- Holds the nose wheel of a robotic mower and swivels without end.
- Datum: the swivel axis at lawn level; heights are upward.
- Wheel: 70 mm across, 35.6 wide over its hub, on a 6 mm axle 16 mm behind the swivel axis, at a height of 35.
- Stem: a 7.9 mm steel pin, knurled where the fork grips it, pushed in from below. Its head is 12 x 2.5.
- The stem turns in a bush whose 16 mm flange faces down at a height of 86; the fork bears against it.
- Worst load: 265 N upward at the wheel, when the nose drops off a kerb.
- The cutter's guard comes within 57 mm of the swivel axis.
- Mud, wet grass, sun at the edges.
- 30,000 a year.

Trail turns the kerb load into a moment on the stem: 265 N x 16 mm = 4.2 N m. A boss 12 mm long grips the pin over heights of 74 to 86 and sees 6 x 4,240 / (7.9 x 12²) = 22 MPa, which glass-filled nylon holds. The boss's top is also the face that runs on the bush.

Each leg pushes up with 132 N, 13 mm outside the boss. The crown, 41 mm long and 3 mm thick, bends at 132 x 13 / 61.5 = 28 MPa. Three ribs tie it to the boss. The two that run toward the legs, 2 mm thick and 5 high, bring the crown itself down to 12 MPa, but the section modulus at their upper edge is only 42 mm³, so that edge sees 132 x 13 / 42 = 41 MPa in compression. Glass-filled nylon, good for about 100 MPa when damp, holds that too.

The legs thicken from about 3 mm at the foot to over 4 at the crown. They slant back to the axle and stand about 36.5 mm apart there, so the hub has nearly 1 mm of play. The crown's underside leaves 4 mm over the wheel for mud, and the stem's head just under 3.

The fork is injection moulded. The stem's hole narrows slightly from both mouths to the middle, where the two cores meet, and side pins form the axle's holes.

CAD program (CadQuery, mm):

```python
"""Caster fork."""

import math
import cadquery as cq

DRAFT = 1
WALL = 3
TRAIL = 16
CASTER_R = 35
FORK_Z, FORK_GAP, FORK_HUB_Z = 74, 36.6, 86
CASTER_STEM_D = 7.9
CASTER_AXLE_D = 6


def across(half):
    """A half outline (y, z) and its mirror image."""
    return [*half, *[(-y, z) for y, z in reversed(half)]]


def rib(length, width, root, tip, x=0):
    """A rib centred on x, length by width at its tip and wider at its root."""
    spread = 2 * (tip - root) * math.tan(math.radians(0.6))
    return (
        cq.Workplane("XY", origin=(x, 0, root))
        .rect(length + spread, width + spread)
        .workplane(offset=tip - root)
        .rect(length, width)
        .loft(ruled=True)
    )


top, half = FORK_Z + WALL, FORK_GAP / 2

fork = (
    cq.Workplane("YZ")
    .polyline(across([(half + 3.9, top), (half + 3.1, CASTER_R - 10)]))
    .close()
    .extrude(40, both=True)
)
profile = (
    cq.Workplane("XZ")
    .polyline([(14, top), (-TRAIL + 5, CASTER_R - 9), (-TRAIL - 8, CASTER_R - 9), (-TRAIL - 11, top)])
    .close()
    .extrude(30, both=True)
    .edges("|Y")
    .edges("<Z")
    .fillet(7)
)
gap = (
    cq.Workplane("YZ")
    .polyline(across([(half + 0.1, CASTER_R - 11), (half - 0.5, FORK_Z)]))
    .close()
    .extrude(40, both=True)
    .edges("|X")
    .edges(">Z")
    .fillet(2)
)
fork = fork.intersect(profile).cut(gap)

boss_r = CASTER_STEM_D / 2 + 3
boss_root_r = boss_r + (FORK_HUB_Z - top) * math.tan(math.radians(DRAFT))
boss = (
    cq.Workplane("XZ")
    .polyline([(0, top), (boss_root_r, top), (boss_r, FORK_HUB_Z), (0, FORK_HUB_Z)])
    .close()
    .revolve(360, (0, 0), (0, 1))
)
fork = (
    fork.union(boss)
    .union(rib(24, 2, top - 1, top + 5, x=-12))
    .union(rib(2, FORK_GAP, top - 1, top + 5))
)

middle = (FORK_Z + FORK_HUB_Z) / 2
bore_r = (CASTER_STEM_D - 0.14) / 2
mouth_r = bore_r + (middle - FORK_Z) * math.tan(math.radians(0.6))
bore = (
    cq.Workplane("XZ")
    .polyline([(0, FORK_Z), (mouth_r, FORK_Z), (bore_r, middle), (mouth_r, FORK_HUB_Z), (0, FORK_HUB_Z)])
    .close()
    .revolve(360, (0, 0), (0, 1))
)
axle = (
    cq.Workplane("XZ")
    .center(-TRAIL, CASTER_R)
    .circle(CASTER_AXLE_D / 2 + 0.05)
    .extrude(30, both=True)
)

result = fork.cut(bore).cut(axle)
```
